Between a vise's saddle and its body sits a cradle that rolls ±45° about x and lets the body tilt 0–90° about y. Datum: where the axes cross, z up, x rearward.

- Saddle: tracks r58.05 to x=±72; 14° flanks (a gib forms the front one), half-width 50 at r58; floor r78; 8 mm stop pin at r66 below, tip at x=46.
- Body: journals r40 to y=±49; band r52, half-width 27.5 at r40, 14° flanks. Its 36 mm web lands at z=−30.
- Body's gib, +y side: r44–54, back y=35.5, inner edge bevelled 2 mm at 45°, M6 dog screws at r50, ±30°, 4.8 kN each.
- Moving jaw sweeps down to z=−9.
- Brace bracket: M6 at x=72, y=±21, z=−41.
- Index rivets, 2 mm: y=−49, x=±4, z=−43.5.

Roll is read at the front face. Drilling puts up to 105 N·m on either axis. 1,500 yearly.

Two curved joints at right angles share one block, convex below and concave above. I make it a grey iron sand casting, because iron slides well on iron and the block is too bulky to cut from solid.

Below, journals of 58 mm radius flank a dovetail of 75 mm. Above, the seat is 40.05 mm with its groove floor at 55 mm, so 20 mm of iron remains between the two at the bottom. The top is cut flat at z=−20, 11 mm clear of the moving jaw.

On the +y side a 12.5 mm wall takes the gib screws, and its 45° lip stops the gib lifting. The −y side has the fixed flank. A notch 40 mm wide at the rear, with its floor at z=−30, supports the body's web when level.

A curved groove 8.5 mm wide in the rear flank meets the stop pin at 45° each way. V-shaped ticks, one a degree, run in from the edge of the front face.

The model, in CadQuery:

```python
"""Cradle."""

from math import cos, degrees, radians, sin, tan
import cadquery as cq

axis_z = 124  # height of the axes above the machine's table; they cross at the origin here, and this only sizes the cuts
play = 0.05  # between machined faces that slide
blend_r = 3
pitches = {5: 0.8, 6: 1, 10: 1.5, 12: 1.75, 14: 2}
flank = 14
root_r, run_out = 3, 25  # journals and tracks are ground; no lathe tool or wheel here reaches the undercut flanks, so a ball mill finishes them
land_w, land_h = 4.5, 0.15  # the wheel stops short of the root
roll_way = (58, 75, 50, 78, 60, 8, 73)  # journal radius, tip radius, half width at the root, floor radius, face of the gib's wall, radius at that wall's root, outer radius of the gib; the last four are the saddle's
tilt_way = (40, 52, 27.5, 55, 36.5, root_r, 54)
lip_reach, lip_root = 3.5, 7  # the gib's wall overhangs it at 45 degrees and takes the lift
gib_gap = 1
tilt_screw_r = 50
tilt_screws = (-30, 30)
roll_range = 45
wall_x = 72
cradle_x, cradle_top, cradle_y, wing_x, notch_w = 72, -20, 49, 40, 40
stop_pin_d, stop_pin_l, stop_pin_r, stop_groove_w = 8, 26, 66, 8.5  # roll stop at the rear
stop_groove_x = wall_x - stop_pin_l - 0.5
face_tick_depth, face_ticks = 0.3, (3, 4.5, 6)  # roll scale on the front face
web_z = -30
low_pivot = (96, -41)
bracket_screws = 42
rivet_d = 2
rivet_hole_l = 6
index_rivets = 8
index_drop = 3.5


def polar(r, angle):
    return r * cos(radians(angle)), r * sin(radians(angle))


stop_arc = roll_range - degrees((stop_groove_w - stop_pin_d) / 2 / stop_pin_r)


def tick_length(degree, lengths):
    return lengths[(degree % 5 == 0) + (degree % 10 == 0)]


def flank_at(way, r):
    """Half width of a dovetail at radius r."""
    return way[2] + (r - way[0]) * tan(radians(flank))


def male_section(way, half_l):
    """Half section of two journals with a dovetail between them; x along the axis, y the radius."""
    journal, tip, root = way[:3]
    land = [(root + land_w, journal), (root + land_w, journal + land_h), (flank_at(way, journal + land_h), journal + land_h)]
    side = [(half_l, 0), (half_l, journal), *land, (flank_at(way, tip), tip)]
    return (
        cq.Sketch()
        .polygon([*side, *[(-x, r) for x, r in side[::-1]], side[0]])
        .vertices(cq.selectors.BoxSelector((-root - 1, 0, -1), (root + 1, tip + 1, 1)))
        .fillet(root_r)
    )


def hook(way):
    """The fixed flank of a dovetail seat: both ends of the lip's chamfer, the flank's foot, the relief's centre."""
    journal, tip, root = way[:3]
    lip = root_r + 1
    foot = cq.Vector(flank_at(way, tip + 0.3) + play, tip + 0.3)
    return (
        cq.Vector(root + land_w + 0.5, journal + play),
        cq.Vector(flank_at(way, journal + lip) + play, journal + lip),
        foot,
        foot + cq.Vector(polar(root_r, 180 - flank)),
    )


def gib_lip(way):
    """Tip and root of the slope that overhangs the gib."""
    root = cq.Vector(-way[4], way[0] + lip_root)
    return root + cq.Vector(lip_reach, -lip_reach), root


def female_section(plane, way, half_l):
    """Half section of a dovetail's seat: the fixed flank at +x, the gib's lane and lip at -x."""
    seat, floor, wall, corner_r = way[0] + play, way[3], way[4], way[5]
    lip_start, lip_end, foot, centre = hook(way)
    tip, root = gib_lip(way)
    ramp = centre + cq.Vector(polar(root_r, 90 + run_out))
    trim = root_r * tan(radians(22.5))
    return (
        cq.Workplane(plane)
        .moveTo(ramp.x, ramp.y)
        .lineTo(ramp.x - (ramp.y - floor) / tan(radians(run_out)), floor)
        .lineTo(-wall + corner_r, floor)
        .tangentArcPoint((-wall, floor - corner_r), relative=False)
        .lineTo(-wall, root.y + trim)
        .tangentArcPoint(root + cq.Vector(polar(trim, -45)), relative=False)
        .polyline(
            [tip, (tip.x, seat), (-half_l, seat), (-half_l, 0), (half_l, 0), (half_l, seat), lip_start, lip_end, foot],
            includeCurrent=True,
        )
        .threePointArc(centre + cq.Vector(0, root_r), ramp)
        .close()
    )


def tapped(plane, points, d, depth):
    """Blind tapped holes down from the plane, drilled three pitches deeper."""
    holes = plane.pushPoints(points)
    thread = holes.circle(d / 2).extrude(-depth)
    drill = plane.pushPoints(points).circle((d - pitches[d]) / 2).extrude(-depth - 3 * pitches[d])
    return thread.union(drill)


def face_tick(length):
    """A 60 degree V-groove that runs in from the journal's edge."""
    half = face_tick_depth * tan(radians(30))
    return (
        cq.Workplane("XZ", origin=(0, length - roll_way[0], 0))
        .polyline([(-half, 0), (0, -face_tick_depth), (half, 0)])
        .close()
        .extrude(length + 1)
        .val()
    )


cradle = cq.Workplane("XY").placeSketch(male_section(roll_way, cradle_x)).revolve(360, (0, 0, 0), (1, 0, 0))
cradle = cradle.intersect(
    cq.Workplane("XY", origin=(0, 0, cradle_top)).rect(2 * axis_z, 2 * axis_z).extrude(-axis_z)
)
cradle = cradle.cut(
    cq.Workplane("XY")
    .rarray(1, 2 * (cradle_y + wing_x), 1, 2)
    .rect(2 * wing_x, 2 * wing_x)
    .extrude(-axis_z)
    .edges("|Z")
    .fillet(blend_r)
)

tilt_plane = cq.Plane(origin=(0, 0, 0), xDir=(0, -1, 0), normal=(0, 0, 1))
cradle = cradle.cut(female_section(tilt_plane, tilt_way, cradle_y + 1).revolve(360, (0, 0, 0), (1, 0, 0)))

# the body rests here when level
cradle = cradle.cut(
    cq.Workplane("XY", origin=(cradle_x, 0, web_z)).box(2 * wing_x, notch_w, -web_z, centered=(True, True, False))
)

groove_outer, groove_inner = stop_pin_r + stop_groove_w / 2, stop_pin_r - stop_groove_w / 2
cradle = cradle.cut(
    cq.Workplane("YZ", origin=(stop_groove_x, 0, 0))
    .moveTo(*polar(groove_outer, 270 - stop_arc))
    .threePointArc(polar(groove_outer, 270), polar(groove_outer, 270 + stop_arc))
    .tangentArcPoint(polar(groove_inner, 270 + stop_arc), relative=False)
    .threePointArc(polar(groove_inner, 270), polar(groove_inner, 270 - stop_arc))
    .tangentArcPoint(polar(groove_outer, 270 - stop_arc), relative=False)
    .close()
    .extrude(wing_x)
)

cradle = cradle.cut(
    cq.Workplane("XZ", origin=(0, tilt_way[4] - gib_gap, 0))
    .pushPoints([polar(tilt_screw_r, a - 90) for a in tilt_screws])
    .circle(3)
    .extrude(-cradle_y)
)
cradle = cradle.cut(
    tapped(
        cq.Workplane("YZ", origin=(cradle_x, 0, 0)),
        [(side * bracket_screws / 2, low_pivot[1]) for side in (-1, 1)],
        6,
        14,
    )
)
cradle = cradle.cut(
    cq.Workplane("XZ", origin=(0, -cradle_y, 0))
    .pushPoints([(side * index_rivets / 2, -tilt_way[0] - index_drop) for side in (-1, 1)])
    .circle(rivet_d / 2)
    .extrude(-rivet_hole_l)
)

ticks = {length: face_tick(length) for length in face_ticks}
front = cq.Location(cq.Plane(origin=(-cradle_x, 0, 0), xDir=(0, -1, 0), normal=(-1, 0, 0)))
cradle = cradle.cut(
    cq.Compound.makeCompound(
        [
            ticks[tick_length(a, face_ticks)].moved(front * cq.Location((0, 0, 0), (0, 0, 1), a))
            for a in range(-roll_range, roll_range + 1)
        ]
    )
)

result = cradle
```
